Design the piece that carries a suction cup, feeds it vacuum and lets it be aimed. It needs 1,500 a year and may weigh 100 g at most.

All positions run from the sealing face at the cup end.

- Cup end: a G1/2 male thread enters 11.7 mm. A bonded seal bears on the face, its rubber lip between 21.5 and 23.1 mm diameter. The piece is held by a spanner while this is tightened.
- Far end: a spherical seat of 31.57 mm bore, centred 59.4 mm back, pinches it with 2.5 kN. The seat's mouth is 29.3 mm across, 6.35 mm before that centre. The piece must tilt 12° in it.
- Another ball's surface starts 14.7 mm past the seat's centre.
- Side: an elbow with an R1/8 thread, 8.5 mm long, needing 4 mm of full thread engaged.
- Air at -60 kPa runs from the cup to the elbow; the ball seat is not sealed.
- Load: 25 N sideways, 27.3 mm in front of the face.

The 100 g limit points to aluminium: this shape has 26.6 cm³, which is 72 g in 6061-T6 and 209 g in steel. It is turned from bar in two chuckings, then the flats and port are milled. Head and ball are both 31.5 mm, so one bar size serves.

The shank is a compromise. At 25.4 mm it gives the elbow about 4.6 mm of full thread outside the 10 mm air bore, and still tilts 13.9° before it meets the seat's mouth.

The air bore is blind, so the ball needs no seal. It ends 7 mm short of the hollow in the ball, which saves about 15 g. The ball is cut off 9.9 mm past its centre, so its end face lies 4.8 mm short of the next ball when straight.

At the face, the thread's chamfer is only 0.1 mm, which keeps the mouth inside the seal's lip. The wrench flats, 25.5 mm across, leave 1.2 mm of face outside the lip.

The part in CadQuery (millimetres):

```python
"""Stem."""

from math import radians, sqrt, tan
import cadquery as cq

INCH = 25.4
EDGE = 0.4  # broken edges
DRILL_POINT = 140
G12_D = 20.955
G12_DRILL = 19.0
G12_CORE = 19.15  # bored after drilling
PORT_D = 9.728
PORT_DRILL = 8.8
HEAD_D, HEAD_L, HEAD_CONE = 31.5, 12.7, 30
HEAD_FLATS = 25.5  # they run out just above the shank
SHANK_D, NECK_FILLET = INCH, 0.5
BALL_D, BALL_Z = 31.5, 59.4
STEM_L = 69.3
MOUTH_THREAD_L, MOUTH_DRILL_L = 18.0, 21.0  # G1/2 port, ISO 1179: 14 of full thread, then the tap's lead
MOUTH_CHAMFER = 0.1  # beyond the major diameter; it stays inside the bonded seal's lip
AIR_D, AIR_L = 10.0, 38.0  # blind, so that the ball joint needs no seal
HOLLOW_D, HOLLOW_L, HOLLOW_CHAMFER = 19.0, 19.0, 0.8
PORT_Z = 31.0
PORT_THREAD_L, PORT_SINK_D = 12.2, 11.0
CONE_END = HEAD_L + (HEAD_D - SHANK_D) / 2 / tan(radians(HEAD_CONE))
NECK_Z = BALL_Z - sqrt(BALL_D**2 - SHANK_D**2) / 2
BALL_END_D = 2 * sqrt((BALL_D / 2) ** 2 - (STEM_L - BALL_Z) ** 2)


def point_length(d):
    """Height of a drill's point."""
    return d / 2 / tan(radians(DRILL_POINT / 2))


# Head, shank and ball
stem = (
    cq.Workplane("XZ")
    .lineTo(HEAD_D / 2 - EDGE, 0)
    .lineTo(HEAD_D / 2, EDGE)
    .lineTo(HEAD_D / 2, HEAD_L)
    .lineTo(SHANK_D / 2, CONE_END)
    .lineTo(SHANK_D / 2, NECK_Z)
    .threePointArc((BALL_D / 2, BALL_Z), (BALL_END_D / 2, STEM_L))
    .lineTo(0, STEM_L)
    .close()
    .revolve(360, (0, 0, 0), (0, 1, 0))
    .edges(cq.selectors.NearestToPointSelector((0, 0, NECK_Z)))
    .fillet(NECK_FILLET)
)

# G1/2 mouth and air bore
mouth = (
    cq.Workplane("XZ")
    .polyline([
        (0, 0), (G12_D / 2 + MOUTH_CHAMFER, 0), (G12_D / 2, MOUTH_CHAMFER), (G12_D / 2, MOUTH_THREAD_L),
        (G12_CORE / 2, MOUTH_THREAD_L), (G12_CORE / 2, MOUTH_DRILL_L), (G12_DRILL / 2, MOUTH_DRILL_L),
        (AIR_D / 2, MOUTH_DRILL_L + point_length(G12_DRILL - AIR_D)), (AIR_D / 2, AIR_L),
        (0, AIR_L + point_length(AIR_D)),
    ])
    .close()
    .revolve(360, (0, 0, 0), (0, 1, 0))
)

# Hollow end of the ball
hollow = (
    cq.Workplane("XZ")
    .polyline([
        (0, STEM_L), (0, STEM_L - HOLLOW_L - point_length(HOLLOW_D)), (HOLLOW_D / 2, STEM_L - HOLLOW_L),
        (HOLLOW_D / 2, STEM_L - HOLLOW_CHAMFER), (HOLLOW_D / 2 + HOLLOW_CHAMFER, STEM_L),
    ])
    .close()
    .revolve(360, (0, 0, 0), (0, 1, 0))
)

# Wrench flats
flats = (
    cq.Workplane("XY")
    .rarray(HEAD_FLATS + HEAD_D, 1, 2, 1)
    .rect(HEAD_D, 2 * HEAD_D)
    .extrude(CONE_END)
)
stem = stem.cut(mouth).cut(hollow).cut(flats)

# Side port
port = cq.Workplane(cq.Plane(origin=(-SHANK_D / 2, 0, PORT_Z), xDir=(0, 1, 0), normal=(-1, 0, 0)))
result = (
    stem.copyWorkplane(port)
    .pushPoints([(0, 0)])
    .hole(PORT_DRILL, SHANK_D / 2)
    .copyWorkplane(port)
    .pushPoints([(0, 0)])
    .cskHole(PORT_D, PORT_SINK_D, 90, PORT_THREAD_L)
)
```
